Inner side wall of a lifting conveyor; keep it light. Datum: inner face x = 0, outside toward −x; middle y = 0; base plate z = 0.

- Base: M6 from below, y 0 and ±200.
- Drive shaft bearing, 32 × 9, from the inner face: y 241.3, z 60.
- Idler axle, 15: y −241.3, z 60. An M5 screw along y shifts it ±5.
- Chain strip outside: M6 bolts from outside, y 0 and ±140, z 90.
- Two load stops inside: M6 screws from outside, y ±234 and ±254, z 87.
- Deck sheet on top at z 106.5: M4, y ±195.
- End covers at y ±296.5: M5, z 16; they curve into the deck with 46.5 inner radius.
- Sensor leads cross at y ±145, z 41.

The chain brings 270 N down; a stop passes on knocks of about 500 N. 200 a year.

The bearing sets the thickness: a seat 9 deep plus a lip of 3 makes 12 mm. That also takes M6 threads in the lower edge. Aluminium 6061-T6 keeps the lifted mass down, and a flat outline is quickly laser-cut; the bearing's seat is then bored from the inner face, with a 28 hole through the lip.

The beam is 593 long and 106.5 high. Its upper corners have 47 radius, so they just clear the covers' curve. The idler's slot is 15.3 wide with 10 between end centres. A notch at that end sinks the jack screw's head behind the cover.

Two windows of 130 × 46 pass the leads and save weight. Above them 37.5 mm of beam remain: 270 N in mid-window gives 8.8 N m / 2,810 mm³ = 3 MPa. The stops' screws pass through 6.6 holes.

The part in build123d (millimetres):

```python
"""Left beam."""

from build123d import *

SKIN = 1.5
SEAM = 0.5
BASE_Z = 158
BASE = (370, 570, 6)
BASE_TOP = BASE_Z + BASE[2]
CHAIN_PITCH = 12.7
RUN_PITCHES = 38
SHAFT_Z = 224
SHAFT_Y = RUN_PITCHES * CHAIN_PITCH / 2
SHAFT_BEARING = (15, 32, 9)
COVER_END = 298
COVER_TOP = 272
COVER_SCREW_Z = 180
BEAM_T = 12
BEAM_TOP = COVER_TOP - SKIN
STRIP_BOLTS, STRIP_BOLT_Z = (-140, 0, 140), 254
BEAM_SCREWS = (-200, 0, 200)
DECK_SHEET_SCREWS = (-195, 195)
TAKE_UP = 10
JACK_NOTCH = 10
FINGER_Z = 251
STOP_MOTOR_Y = 222
STOP_TAPS = (12, 32)
PITCH = {3: 0.5, 4: 0.7, 5: 0.8, 6: 1, 8: 1.25, 10: 1.5, 12: 1.75}
CLEAR = {3: 3.4, 4: 4.5, 5: 5.5, 6: 6.6, 8: 9, 10: 11}
LEAD_IN = 0.5
UP = (0, 0, 1)
DOWN = (0, 0, -1)
PX = (1, 0, 0)
NX = (-1, 0, 0)
NY = (0, -1, 0)
HIGH = (Align.CENTER, Align.CENTER, Align.MAX)
SIDES = (-1, 1)


def seat(point, way, x_dir=None):
    """A place whose z points along way."""
    return Plane(origin=point, x_dir=x_dir, z_dir=way).location


def level(points, z, way=UP):
    return [seat((x, y, z), way) for x, y in points]


def drill(places, d, depth):
    with Locations(*places):
        Cylinder(d / 2, depth, align=HIGH, mode=Mode.SUBTRACT)


def seat_bore(places, d, depth):
    """A fit, with a lead-in at its mouth."""
    drill(places, d, depth)
    with Locations(*places):
        Cone(d / 2, d / 2 + LEAD_IN, LEAD_IN, align=HIGH, mode=Mode.SUBTRACT)


def tap_blind(places, d, depth):
    drill(places, d, depth)
    drill(places, round(d - PITCH[d], 1), depth + 3 * PITCH[d])


STOP_BLOCK_SCREWS = [(s * (STOP_MOTOR_Y + y), FINGER_Z) for s in SIDES for y in STOP_TAPS]


def make_right_beam():
    """Its inner face lies on x = 0; the drive shaft's bearing is at +y, the idler axle's slot at -y."""
    end, shaft_z, top = COVER_END - SKIN, SHAFT_Z - BASE_TOP, BEAM_TOP - BASE_TOP
    bore, seat_d, seat_w = SHAFT_BEARING
    with BuildPart() as beam:
        with BuildSketch(Plane.YZ) as outline:
            Rectangle(2 * end, top, align=(Align.CENTER, Align.MIN))
            fillet(outline.vertices().group_by(Axis.Y)[-1], BEAM_TOP - SHAFT_Z + SEAM)
            with Locations((-SHAFT_Y, shaft_z)):
                SlotCenterToCenter(TAKE_UP, bore + 0.3, mode=Mode.SUBTRACT)
            with Locations((-end, shaft_z)):
                Rectangle(2 * JACK_NOTCH, 12, mode=Mode.SUBTRACT)
            with Locations(*[(y, shaft_z - 14) for y in (-100, 100)]):
                RectangleRounded(130, 46, 12, mode=Mode.SUBTRACT)
        extrude(amount=BEAM_T)
        seat_bore([seat((0, SHAFT_Y, shaft_z), NX)], seat_d, seat_w)
        drill([seat((0, SHAFT_Y, shaft_z), NX)], seat_d - 4, BEAM_T)
        drill([seat((0, y, STRIP_BOLT_Z - BASE_TOP), NX) for y in STRIP_BOLTS], 6, BEAM_T)
        drill([seat((BEAM_T / 2, JACK_NOTCH - end, shaft_z), NY)], CLEAR[5], end - JACK_NOTCH - SHAFT_Y - TAKE_UP / 2)
        tap_blind(level([(BEAM_T / 2, y) for y in BEAM_SCREWS], 0, DOWN), 6, 12)
        tap_blind(level([(BEAM_T / 2, y) for y in DECK_SHEET_SCREWS], top), 4, 10)
        tap_blind([seat((BEAM_T / 2, s * end, COVER_SCREW_Z - BASE_TOP), (0, s, 0)) for s in SIDES], 5, 10)
    return beam.part


with BuildPart() as beam:
    add(make_right_beam())
    mirror(about=Plane.YZ, mode=Mode.REPLACE)
    drill([seat((0, y, z - BASE_TOP), PX) for y, z in STOP_BLOCK_SCREWS], CLEAR[6], BEAM_T)

result = beam.part
```
